- Body-side half of a toy robot's forearm, closed against an outer half on the arm's middle plane. It forms half of the elbow and half of the wrist.
- Measured from the elbow axis and that plane.
- Elbow: the upper arm ends in a barrel 17.4 mm in diameter, its face 8.9 mm from the plane, with a 7.25 mm hole along the axis. The forearm bends through 88°.
- Wrist: the hand hangs by a 7 mm peg with an 11 mm flange, whose underside is 51.7 mm below the elbow. A rubber ring of 1.5 mm cord lies under the flange. The hand's collar bears 54.7 mm below the elbow.
- Torso and thigh leave 18 mm on this side.
- Outer half: one boss on the elbow axis and one 39.7 mm below it, each with a 4 mm spigot that stands 1.2 mm past the plane. They take tapping screws 2.3 x 8 with 4.4 mm heads.
- A 67 N pull on the hand passes from flange to elbow, shared by both halves.
- 200,000 a year, for left and right arms alike.

Left and right arms can share this piece if it is the same fore and aft. Turned half round, it fits the other arm, and one mould serves both. It is ABS with 1.8 mm walls.

An ear beside the upper arm's barrel carries a 7 mm stub into the barrel's hole, with a shoulder 0.05 mm from its face. The ear joins the body over a wide neck, and two ribs run on down the wall, because the pull reaches the wall off-centre. A cross rib lies between the side walls.

At the wrist the end wall has half of a 7.25 mm hole. It leaves 1.2 mm under the flange, which squeezes the 1.5 mm cord by 0.3 mm, so the hand stays where it is turned.

One screw goes through the elbow's stub and one through a tower lower down. Both enter from this side, where the body hides them. The body is at most 14.4 mm deep, with a shallow scoop near the wrist.

CAD program (build123d, mm):

```python
"""Forearm inner. The middle plane is x = 0, with the body toward -x; the elbow axis runs along x at z = -35.3."""

import math
from functools import cache
from build123d import *

DRAFT = 1.5
FINE = 1.0  # draft on ribs, bosses and in bores
SEAM = 0.3  # the chamfer on each rim that makes a seam show
PLAY = 0.3  # between moulded pieces that move
FIT = 0.1  # between moulded pieces that sit in each other
FREE = 99  # marks a corner that is rounded right up to its neighbours
PILOT, CLEAR, WELL = 1.9, 2.5, 4.8
BOSS, TOWER = 5.0, 7.4
SPIGOT, SPIGOT_H = 4.0, 1.2
SEAT = 2.6  # from the parting back to the screw's head
JOURNAL = 7
RING_GAP = 1.2
ELBOW = -35.3
BARREL_HALF = 8.9
FOREARM_SCREW = -75
FOREARM = [(-42.8, 13, 15, 13.2), (-50, 14.6, 17.2, 14.4), (-72, 12.9, 15.8, 13), (-90, 10.6, 12.6, 11.8)]  # z, half depth, out and in from the seam
ELBOW_EAR, ELBOW_EAR_X = 9.5, (-13.6, 15.6)
CHEVRONS, WRIST = (-50.5, -63, -75), -90
FOREARM_WALL = 1.8
X = Vector(1, 0, 0)
Z = Vector(0, 0, 1)


def slope(degrees):
    return math.tan(math.radians(degrees))


def polar(centre, radius, degrees):
    return centre[0] + radius * math.cos(math.radians(degrees)), centre[1] + radius * math.sin(math.radians(degrees))


def eased(points, rounds, closed):
    """A polyline with its corners rounded over the given lengths: the control points of each straight and each curve."""
    legs, spans = [], []
    for i in range(len(points) - (not closed)):
        a, b, ra, rb = points[i], points[(i + 1) % len(points)], rounds[i], rounds[(i + 1) % len(points)]
        fa, fb = (min(r / (b - a).length, 0.4) for r in (ra, rb))
        fa = fa if ra != FREE else 0.5 if rb == FREE else 1 - fb
        fb = fb if rb != FREE else 1 - fa
        legs.append((a + (b - a) * fa, b + (a - b) * fb, FREE not in (ra, rb)))
    for i, (start, end, straight) in enumerate(legs):
        spans += [[legs[i - 1][1], points[i], start]] * bool(rounds[i]) + [[start, end]] * straight
    return spans


def facing(points, inside):
    """The normal of a flat outline, turned toward a point."""
    normal = sum((a.cross(b) for a, b in zip(points, [*points[1:], points[0]])), Vector()).normalized()
    return normal * math.copysign(1, normal.dot(inside - points[0]))


def moved_in(rows, closed, depth, ends, rim):
    """Sections moved inward: their flanks by depth, their flat ends by ends, their rim on the parting by rim."""
    count, centre = len(rows[0]), sum((p for row in rows for p in row), Vector()) / (len(rows) * len(rows[0]))
    parting = facing(rows[0] if closed else [row[0] for row in rows] + [row[-1] for row in rows[::-1]], centre)
    caps = {i: facing(rows[i], centre) for i in (0, len(rows) - 1)}
    normals = {(i, j): [((rows[i + a][j] - p).cross(row[(j + b) % count] - p) * a * b).normalized() for a in (-1, 1) for b in (-1, 1)
                        if 0 <= i + a < len(rows) and (closed or 0 <= j + b < count)] for i, row in enumerate(rows) for j, p in enumerate(row)}
    way = math.copysign(1, sum(n.dot(centre - rows[i][j]) for (i, j), some in normals.items() for n in some))

    def shifted(i, j):
        on_rim = i == 0 if closed else j in (0, count - 1)
        flats = [(parting, rim)] * on_rim + ([(caps[i], ends)] if i in caps and not (closed and on_rim) else [])
        move = Vector()
        for step in range(18):
            if step < 10:
                move += sum((n * (way * depth - n.dot(move)) for n in normals[i, j]), Vector()) * (1.5 / len(normals[i, j]))
            for normal, far in flats:
                move += normal * (far - normal.dot(move))
        return rows[i][j] + move

    return [[shifted(i, j) for j in range(count)] for i in range(len(rows))], parting, centre


def lofted(rows, across, along, wall=0.0, edge=1.0, closed=False, seam=True):
    """A half body lofted through sections, with its creases rounded by across (within a section) and along (between sections).
    The sections are arches that stand on the parting, or closed rings of which the first lies in it. Flat ends get the edge radius.
    With wall it is the room inside, which runs on past the parting."""
    rows = [[Vector(p) for p in row] for row in rows]
    across, along = list(across) if closed else [0, *across, 0], [0, *along, 0]
    if wall:
        rows, edge = moved_in(rows, closed, wall, wall, -0.8)[0], min(edge, 0.6)
    inner, parting, centre = moved_in(rows, closed, 2.5 * edge, 0, 0)
    rows, along = [*rows, inner[-1]], [*along[:-1], edge, 0]
    if not closed:
        rows, along = [inner[0], *rows], [0, edge, *along[1:]]
    if seam and not wall:
        lifted = lambda p, q: p + (q - p) * (0.8 * SEAM / parting.dot(q - p))
        drawn_in = lambda p, q: p + (q - p - parting * parting.dot(q - p)).normalized() * SEAM
        if closed:
            rows, along = [[drawn_in(p, centre) for p in rows[0]], [lifted(p, q) for p, q in zip(*rows[:2])], *rows[1:]], [0, *along]
        else:
            rows, across = [[drawn_in(r[0], r[-1]), lifted(r[0], r[1]), *r[1:-1], lifted(r[-1], r[-2]), drawn_in(r[-1], r[0])] for r in rows], [0, *across, 0]
    strips = [[eased(column, along, False)[not closed:-1] for column in zip(*spans)] for spans in zip(*(eased(row, across, closed) for row in rows))]
    faces = [Face.make_bezier_surface([list(line) for line in patch]) for strip in strips for patch in zip(*strip)]
    curve = lambda points: Edge.make_bezier(*points) if len(points) > 2 else Edge.make_line(*points)
    borders = [[[line[k][k] for line in strip] for strip in strips] for k in (0, -1)]
    chords = [] if closed else [[border[0][0], border[-1][-1]] for border in borders]
    flats = borders if closed else [borders[0] + chords[:1], borders[1] + chords[1:], strips[0][0] + strips[-1][-1] + chords]
    return Solid(Shell(faces + [Face(Wire([curve(span) for span in flat])) for flat in flats]))


def set_back(outline, far):
    """An outline with each side moved inward."""
    corners = [Vector(a, b) for a, b, *_ in outline]
    turn = math.copysign(1, sum(p.cross(q).Z for p, q in zip(corners, corners[1:] + corners[:1])))
    sides = [Z.cross(q - p).normalized() * turn for p, q in zip(corners, corners[1:] + corners[:1])]
    return [tuple(p + (m + n) * (far / (1 + m.dot(n))))[:2] for p, m, n in zip(corners, sides[-1:] + sides, sides)]


def pad(outline, axis, levels, wall=0.0, edge=1.0, along=(), seam=True, draft=DRAFT):
    """A drafted pad along "x" or "y" on an outline of (a, b, rounding). levels: its base, then (height, set-back) of each further ring;
    a height is a number or a function of a and b."""
    high = lambda level, p: level(*p[:2]) if callable(level) else level
    rings = []
    for level, back in [(levels[0], 0), *levels[1:]]:
        lean = slope(draft) * max(abs(high(level, p) - high(levels[0], p)) for p in outline)
        rings.append([(high(level, p), *p) if axis == "x" else (p[0], high(level, p), p[1]) for p in set_back(outline, back + lean)])
    return lofted(rings, [r for *_, r in outline], along, wall, edge, True, seam)


def side_plane(x):
    """For sketches in y and z."""
    return Plane.YZ.offset(x)


def front_plane(y):
    """For sketches in x and z."""
    return Plane.XZ.offset(-y)


def outline_face(outline, radius=0.0):
    with BuildSketch() as sketch:
        Polygon(*outline, align=None)
        if radius:
            fillet(sketch.vertices(), radius)
    return sketch.face()


def prism(outline, plane, amount, draft=FINE, radius=0.0):
    """An outline drawn on a plane and extruded, narrowing by its draft; a negative draft widens it."""
    if isinstance(outline, Face):
        face = plane * outline
        face = face if face.normal_at().dot(plane.z_dir) * amount > 0 else -face
        return Solid.extrude_taper(face, plane.z_dir * amount, draft) if draft else Solid.extrude(face, plane.z_dir * amount)
    lean = abs(amount) * slope(draft)
    if not draft:
        return Solid.extrude(plane * outline_face(outline, radius), plane.z_dir * amount)
    if radius:
        ends = [(plane, outline, radius), (plane.offset(amount), set_back(outline, lean), max(radius - lean, 0.1))]
        return Solid.make_loft([(at * outline_face(*shape)).outer_wire() for at, *shape in ends], True)
    near, far = [[at.from_local_coords(tuple(p)) for p in points] for at, points in ((plane, outline), (plane.offset(amount), set_back(outline, lean)))]
    flanks = [[near[i - 1], near[i], far[i], far[i - 1]] for i in range(len(near))]
    return Solid(Shell([Face(Wire.make_polygon(points)) for points in (near, far, *flanks)]))


def oblong(a0, a1, b0, b1):
    return [(a0, b0), (a1, b0), (a1, b1), (a0, b1)]


def around(a, b, width, height):
    return oblong(a - width / 2, a + width / 2, b - height / 2, b + height / 2)


def both_sides(half):
    """A whole outline from its half at +x."""
    return [*half, *[(-p[0], *p[1:]) for p in half[::-1] if p[0]]]


def rod(at, way, d, length, draft=0.0):
    """A round post or hole from a point along a direction; it widens by its draft."""
    place = Plane(origin=at, z_dir=way)
    return Solid.make_cone(d / 2, d / 2 + length * slope(draft), length, place) if draft else Solid.make_cylinder(d / 2, length, place)


def turned(profile, at=(0, 0, 0), way=Z):
    """A profile of (radius, height) revolved about a direction."""
    place = Plane(origin=at, z_dir=way)
    return Solid.revolve(Face(Wire.make_polygon([place.from_local_coords((r, 0, h)) for r, h in profile])), 360, Axis(at, way))


def joined(solids, less=()):
    whole = solids[0].fuse(*solids[1:]) if solids[1:] else solids[0]
    return whole.cut(*less) if less else whole


def hollows(floor, outlines, plane, amount, radius=0.0):
    """Shallow recesses within outlines seen along the pull, down to a body that lies under the surface."""
    return [max(prism(outline, plane, amount, -FINE, radius).cut(floor).solids(), key=lambda s: s.volume) for outline in outlines]


def columns(spots, way, d, length=45):
    """Bosses or screw towers that rise from the parting until they meet the wall."""
    return [rod(Vector(at) - way * 2, way, d, length, FINE) for at in spots]


def spigots(spots, way):
    """The tips of the bosses, which centre the other half."""
    return [turned([(0, 0.6), (SPIGOT / 2, 0.6), (SPIGOT / 2, 0.3 - SPIGOT_H), (SPIGOT / 2 - 0.3, -SPIGOT_H), (0, -SPIGOT_H)], at, way) for at in spots]


def pilots(spots, way, skin, start=-SPIGOT_H, d=PILOT):
    """Holes in bosses, cored down to the level of the wall."""
    depths = [min(max((p - Vector(at)).dot(way) for p, _ in skin.find_intersection_points(Axis(at, way))) - 2.4, 10.6 * d + start) for at in spots]
    return [rod(Vector(at) + way * (start - 0.1), way, d, depth - start, -0.6) for at, depth in zip(spots, depths)]


def sockets(spots, way):
    """In each tower's end: the socket for the spigot and the hole for the screw."""
    return [turned([(0, -1), (SPIGOT / 2 + FIT, -1), (SPIGOT / 2 + FIT, SPIGOT_H), (CLEAR / 2, SPIGOT_H), (CLEAR / 2, SEAT + 1), (0, SEAT + 1)], at, way) for at in spots]


def wells(spots, way, length=40):
    """The deep counterbores down which the screws go."""
    return [rod(Vector(at) + way * SEAT, way, WELL, length, 0.8) for at in spots]


def limb_section(z, depth, out, side, corner, lean=0.0):
    half = [(-depth, 0), (-depth + 0.09 * (out - corner), out - corner), (-depth + corner + 0.5, out)]
    return [(side * u, y, z + lean * u) for y, u in half + [(-y, u) for y, u in half[::-1]]]


@cache
def forearm_core(side, wall=0.0):
    return lofted([limb_section(z, depth, out if side > 0 else inner, side, 4.8, lean) for (z, depth, out, inner), lean in zip(FOREARM, (-0.026, 0, 0, 0.02))], [3] * 4, [FREE] * 2, wall, 1.2)


@cache
def forearm_skin(side, wall=0.0):
    bow = [(*polar((0, ELBOW), ELBOW_EAR / math.cos(math.pi / 8), a), FREE) for a in (202.5, 157.5, 112.5, 67.5, 22.5, -22.5, -67.5, -112.5)]
    top = ELBOW_EAR_X[side > 0] - 0.6 * wall * (side > 0)
    neck = prism(around(0, ELBOW - 5.6, 15.6, 6.8), side_plane(side * (BARREL_HALF - 0.4)), ELBOW_EAR_X[side > 0] - side * (BARREL_HALF + 1.4), DRAFT)  # joins ear and body over a wide root
    return joined([forearm_core(side, wall), pad(bow, "x", [side * (BARREL_HALF - 0.5), (top, 0)], wall, 1.4, seam=False)] + [neck] * (not wall))


def forearm_notches(side):
    return [prism(oblong(-ELBOW_EAR - 0.5, ELBOW_EAR + 0.5, FOREARM[0][0] - 3, ELBOW + 12), side_plane(-side), side * (BARREL_HALF + 1 + (PLAY if side > 0 else 0.05)), DRAFT),
            rod((0, 0, WRIST - 1), Z, JOURNAL + 0.25, 4)]


@cache
def forearm_holes(side):
    if side < 0:
        scoop = hollows(forearm_core(-1, 0.7), [oblong(-8, 8, -86, -65)], side_plane(-8), -10, 4)
        return wells([Vector(0, 0, z) for z in (ELBOW, FOREARM_SCREW)], -X) + scoop
    vees = [both_sides([(0, z - 8), (6.3, z - 1.2), (4, z + 0.6), (0, z - 3.8)]) for z in CHEVRONS]
    return hollows(forearm_core(1, 0.75), vees, side_plane(10), 10) + [rod((ELBOW_EAR_X[1] - 1.3, 0, ELBOW), X, 9.6, 2, 30)]


def ear_ribs(side):
    """Two carry the ear's neck on down the wall; a cross rib ties the side walls together."""
    ramp = [(side * x, ELBOW + z) for x, z in ((BARREL_HALF + 0.4, -5), (BARREL_HALF + 0.4, -13), (17, -32), (17, -5))]
    cross = prism(around(0, ELBOW - 14.8, 36, 1.1), side_plane(side * 0.6), side * 18, -0.55)
    return [cross] + [prism(around(y, ELBOW - 18, 1.3, 28), side_plane(side * BARREL_HALF), side * 9, -0.7) & prism(ramp, front_plane(10), 20, 0) for y in (-5.8, 5.8)]


def forearm_half(side):
    skin, way, screws = forearm_skin(side), X * side, [Vector(0, 0, z) for z in (ELBOW, FOREARM_SCREW)]
    shoulder = BARREL_HALF + (RING_GAP - 0.05 if side > 0 else 0.05)
    with BuildPart() as arm:
        add(skin)
        add(joined([forearm_skin(side, FOREARM_WALL), *forearm_notches(side)], columns(screws[1:], way, BOSS if side > 0 else TOWER) + ear_ribs(side)), mode=Mode.SUBTRACT)
        add(turned([(0, 0), (JOURNAL / 2 - 0.15, 0), (JOURNAL / 2, shoulder), (5, shoulder), (5.1, 12.9), (0, 12.9)], screws[0], way))
        if side > 0:
            add(spigots(screws, way))
        add((pilots(screws, way, skin) if side > 0 else sockets(screws, way)) + forearm_holes(side), mode=Mode.SUBTRACT)
    return arm.part


@cache
def make_forearm_inner():
    return forearm_half(-1)


result = make_forearm_inner()
```
